The focus knobs of a microscope stand are open at their outer ends, and each needs a cover that is pushed in once by hand and stays there while the knob is used and wiped with 70% alcohol, at 5 to 40 °C. Around the cover's seat the knob has a recess 36.4 mm across and 1.5 mm deep; below the seat a well, 30.3 mm across at its mouth, narrows by 3 degrees a side over its 9 mm depth, and an 8 mm shaft end in its middle comes up to 1.5 mm below the seat. Two opposite windows in the well's wall, 13 mm wide, offer edges to catch on, 4.45 mm below the seat; 10,000 covers are needed a year.

This cover should hold without glue or screws, so it snaps under the two window edges.

A skirt 7.5 mm deep goes into the well. Four slits, 2 mm wide, free two fingers in it, 10 mm wide, which fit the windows. Each finger has a bead with a flat upper side 4.5 mm below the seat, just under the edge, and a sloping lower side that leads it in. The bead reaches a radius of 15.4 mm where the well has 14.9, so it catches by about 0.5 mm.

To pass, the finger bends by that amount over some 5 mm. I chose polypropylene for this bend, which is still to be tested, and for the alcohol; injection moulding forms the fingers with the cap.

The rim is 35.5 mm across and 1.5 mm high, flush with the knob's end. From it the top domes up by 3 mm. It is 2 mm thick in the middle and hollow below, 4 mm clear of the shaft.

CAD program (build123d, mm):

```python
"""Knob cap."""

from build123d import *

BEAD, BEAD_Z, SKIRT, FINGER_W, SLIT = 0.4, 5, 7.5, 10, 2  # skirt of the caps and its two snap fingers
CAP_D, CAP_RISE = 35.5, 3
CAP_SINK = 1.5
WELL_D = 30
KNOB_CAP = (CAP_D, CAP_SINK, CAP_RISE, WELL_D)


def turned(*outline):
    """A round piece from its half section (radius, z)."""
    with BuildPart() as piece:
        with BuildSketch(Plane.XZ):
            Polygon(*outline, align=None)
        revolve(axis=Axis.Z)
    return piece.part


def bead(d, play=0):
    """The ring by which a cap snaps into a bore of diameter d, below the cap's seat at z = 0."""
    r, ledge = d / 2 + BEAD + play, 0.5 + play - BEAD_Z
    return turned((d / 2 - 1, ledge), (r, ledge), (r, -BEAD_Z - 0.5), (d / 2 - 0.1, -BEAD_Z - 1.5), (d / 2 - 1, -BEAD_Z - 1.5))


def snap_cap(d, rim, rise, bore):
    """A domed cap whose slit skirt snaps into a bore."""
    r = bore / 2 - 0.1
    with BuildPart() as cap:
        with BuildSketch(Plane.XZ):
            with BuildLine():
                Polyline((r - 1.6, rim - 1.5 + rise / 3), (r - 1.3, -SKIRT), (r - 0.2, -SKIRT), (r, 0), (d / 2, 0), (d / 2 - 0.05, rim))
                TangentArc((0, rim + rise), (d / 2 - 0.05, rim), tangent=(1, 0))
                Line((0, rim + rise), (0, rim + rise - 2))
                TangentArc((0, rim + rise - 2), (r - 1.6, rim - 1.5 + rise / 3), tangent=(1, 0))
            make_face()
        revolve(axis=Axis.Z)
        add(bead(bore) & Box(FINGER_W + SLIT, d, 2 * SKIRT, mode=Mode.PRIVATE))
        with BuildSketch():
            with GridLocations(FINGER_W + SLIT, 0, 2, 1):
                Rectangle(SLIT, d + 2)
        extrude(amount=-SKIRT, taper=-1, mode=Mode.SUBTRACT)
    return cap.part


result = snap_cap(*KNOB_CAP)
```
